- Forms the end of the two outer fingers on an oversized display hand.
- It fits over a round plastic spigot: 99.9 mm across, 14 mm long, narrowing toward its end by 0.01 mm on the radius per mm. Behind the spigot stands a shoulder of 101 mm.
- The finger piece before the joint is 107.5 mm thick at its edge; both should look like one finger.
- The middle fingers end in tips 195 mm long. These two should be clearly shorter, as on a real hand.
- Swung by a robot at up to 3 g; visitors touch it.
- Yearly need: 600.

A fingertip is a closed cup, which suits a simple two-part mould with one core. I mould it in black ABS with a wall of about 3.75 mm.

The mouth is 107.5 mm outside, as thick as the piece before the joint, and 100 mm inside, which leaves the spigot a thin gap for glue. The bore narrows by the same 0.01 mm per mm as the spigot, so the gap stays even. That taper also frees the core. The rim stops on the 101 mm shoulder.

At 145 mm the tip is 50 mm shorter than those of the middle fingers. The first 34 mm are almost straight. Then the side curves in gently and rounds over into the end with a 38 mm radius, which leaves no edge to touch there. The mouth's outer edge stands 3.25 mm proud of the shoulder, where visitors can reach it, and left square it would be sharp to touch. So it has a 3 mm radius, and the mould parts 3 mm from the rim. The flat that is left reaches out to 101.5 mm, so the rim still seats on the whole shoulder. The inside follows the outside, so the piece cools evenly. The sprue sits at the middle of the end, from where the plastic flows equally to the whole rim.

CAD program (build123d, mm):

```python
"""Short tip."""

import math
from build123d import *

SHELL_SLOPE = 0.01
SLEEVE_OD = 108.5
FINGER_SOCKET = 100
SHORT_TIP_L = 145


def belt(circles, grow=0):
    """The outline that runs anticlockwise round circles (u, v, r); a negative r is a hollow corner."""
    circles = [(Vector(u, v), r + grow) for u, v, r in circles]
    if len(circles) == 1:
        return Wire.make_circle(circles[0][1], Plane(circles[0][0]))
    runs, edges = [], []
    for (a, ra), (b, rb) in zip(circles, circles[1:] + circles[:1]):
        angle = math.atan2((b - a).Y, (b - a).X) - math.acos((ra - rb) / (b - a).length)
        out = Vector(math.cos(angle), math.sin(angle))
        runs.append((a + out * ra, b + out * rb))
    for (a, b), (c, _) in zip(runs, runs[1:] + runs[:1]):
        edges.append(Edge.make_line(a, b))
        if (c - b).length > 1e-6:
            edges.append(Edge.make_tangent_arc(b, b - a, c))
    return Wire(edges)


def corners(points):
    """The circles that round an anticlockwise polygon of (u, v) or (u, v, radius)."""
    circles = []
    for before, here, after in zip(points[-1:] + points[:-1], points, points[1:] + points[:1]):
        at, r = Vector(*here[:2]), here[2] if len(here) > 2 else 0
        a, b = (Vector(*before[:2]) - at).normalized(), (Vector(*after[:2]) - at).normalized()
        centre = at + (a + b) * (r / abs(a.cross(b).Z)) if r else at
        circles.append((centre.X, centre.Y, math.copysign(r, b.cross(a).Z)))
    return circles


def turned(profile, on=Plane.XY):
    """An anticlockwise profile of (r, z) or (r, z, radius), revolved about the plane's normal."""
    return on * Solid.revolve(Plane.XZ * Face(belt(corners(profile))), 360, Axis.Z)


def moulding(skin, *hollows):
    with BuildPart() as shell:
        add(skin)
        for hollow in hollows:
            add(hollow, mode=Mode.SUBTRACT)
    return shell.part


def tip_body(length, wall=0):
    """The mouth's outer edge is rounded for the hand; the room inside starts square."""
    r, top = SLEEVE_OD / 2 - 0.5 - wall, length - wall
    return turned([(0, 0), (r, 0, 0 if wall else 3), (r - SHELL_SLOPE * (length - 95), length - 95, 200 - wall), (r - 17 + wall / 6, top, 38 - wall), (0, top)])


TIP_WALL = (SLEEVE_OD - FINGER_SOCKET) / 2 - 0.5

result = moulding(tip_body(SHORT_TIP_L), tip_body(SHORT_TIP_L, TIP_WALL))
```
